In the drive gearbox of a small robot vacuum, the first gear after the motor's worm needs something to run on. Please design it.

Heights are from the floor. The gear is a plastic moulding that fills 30.7 to 37.8 mm and turns at 400 rpm. Below it, the plastic gearbox case can take a hole from 28.5 to 30.6 mm. Above it, the lid can have a socket from 38.0 to 40.7 mm. All three bores will follow your diameter. The lid goes on last, by hand, and must find its place without force.

With the motor stalled, the teeth load the gear's bore with up to 12 N sideways. The gearbox is greased once, for life. We need 200,000 a year.

The gear can run on a fixed pin, so nothing has to turn in the case or lid. I make it a plain steel pin, 2 mm across and 12 mm long, standing from 28.5 to 40.5 mm. That leaves 0.2 mm under the socket's end, so the lid never rests on it.

Held at both ends, the pin spans 7.4 mm. With 12 N in the middle, the moment is 12 x 7.4/4 = 22 N mm and the stress about 28 MPa, which is little for steel. The gear's bore sees 12/(2 x 7.1) = 0.8 MPa.

The foot is pressed 2.1 mm into the case, and a short knurl there grips the plastic. The rest stays smooth for the gear. Both ends have 0.3 mm chamfers, to start the press and to guide the lid. At this volume the pin is cut and formed from wire, then nickel plated.

The part in CadQuery (millimetres):

```python
"""Short shaft. Its foot is at z = 0, which is 28.5 mm above the floor; the knurl there is drawn plain."""

import cadquery as cq

LEAD_IN = 0.3
SHAFT_D = 2
SHORT_SHAFT_L = 12

result = (
    cq.Workplane("XY")
    .circle(SHAFT_D / 2)
    .extrude(SHORT_SHAFT_L)
    .faces("<Z or >Z")
    .edges()
    .chamfer(LEAD_IN)
)
```
